- Lever fixed under each of a model aeroplane's four foam control surfaces; 24,000 a year.
- Datum: the hinge line, on the surface's flat underside.
- The servo's arm is 14 long, and the surface must turn as far as the arm does, up to 20° each way.
- Hinge tape covers the flat to 8 aft. The shortest surface ends 32 aft.
- On the thinnest surface the foam over the flat falls from about 4.9 thick at 11 aft to 4.3 at 18 aft. It can be slotted or recessed.
- The pushrod's stopper turns on a 2.45 pin, with 2.6 between its shoulders. On two of the surfaces, whose hinges are swept 17.5°, it also rocks up to 6°.
- A stalled servo puts 13 N on the pin, in line with a rod 5 to the side.
- Slack here shows as flutter and poor trim.

To match the arm, the hole's centre lies 14 mm below the flat and straight under the hinge line. The foot can't start there because of the tape, so the blade leans aft to a foot from 9 to 22 mm, 1 mm clear of the tape. On the two swept hinges one corner of the foot would still lap the tape by about 1.5 mm and be held off the flat, so the tape is trimmed away under that corner before the horn is glued on.

At this number PA6 is injection moulded: tough, and slippery enough for a dry pivot. The blade is 1.6 mm thick, which leaves 0.5 mm on each side between the stopper's shoulders.

The hole has to be close and yet allow rocking. It is moulded with a 2.4 mm waist that opens to 3 mm at both faces, then reamed to 2.5 mm. The pin has 0.05 mm play on a land 0.27 mm wide, and the flared mouths let it tilt by nearly 7°, where the swept hinges ask for 6°. A 2.3 mm waist would leave a land 0.46 mm wide, on which the pin binds at 5°.

The foot, 13 × 14 × 1.5 mm, spreads the load over the foam. A tang 7 mm long and 4.4 mm high takes the push and pull, and ends about level with the top of the thinnest surface.

The part in build123d (millimetres):

```python
"""Horn."""

from build123d import *

LEVER = 14
LEVER_T = 1.6
HORN_FOOT, HORN_FOOT_W, HORN_FOOT_T, HORN_TANG, HORN_TANG_H = (9, 22), 14, 1.5, (11, 18), 4.4
HORN_HOLE = 2.5
HORN_WAIST = 2.4
HORN_MOUTH = 3
LOW = (Align.CENTER, Align.CENTER, Align.MIN)


def rod(d, start, end):
    way = Vector(end) - Vector(start)
    return Solid.make_cylinder(d / 2, way.length, Plane(start, z_dir=way))


reamed = True

with BuildPart() as horn:
    with BuildSketch(Plane.YZ):
        with BuildLine():
            CenterArc((0, -LEVER), 3.2, 135, 170)
            Polyline(PolarLine((0, -LEVER), 3.2, 305, mode=Mode.PRIVATE) @ 1, (HORN_FOOT[1] - 1, -1), (HORN_TANG[1], -1), (HORN_TANG[1], HORN_TANG_H),
                     (HORN_TANG[0], HORN_TANG_H), (HORN_TANG[0], -1), (HORN_FOOT[0] + 0.5, -1), PolarLine((0, -LEVER), 3.2, 135, mode=Mode.PRIVATE) @ 1)
        make_face()
    extrude(amount=LEVER_T / 2, both=True)
    with Locations([Pos(0, 0, -LEVER) * Rot(0, turn, 0) for turn in (90, -90)]):
        Cone(HORN_WAIST / 2, HORN_MOUTH / 2, LEVER_T / 2, align=LOW, mode=Mode.SUBTRACT)
    if reamed:
        add(rod(HORN_HOLE, (-LEVER_T, 0, -LEVER), (LEVER_T, 0, -LEVER)), mode=Mode.SUBTRACT)
    with BuildSketch(Plane.YZ):
        with Locations((HORN_FOOT[0], 0)):
            Rectangle(HORN_FOOT[1] - HORN_FOOT[0], HORN_FOOT_T, align=(Align.MIN, Align.MAX))
    extrude(amount=HORN_FOOT_W / 2, both=True, taper=0.5)

result = horn.part
```
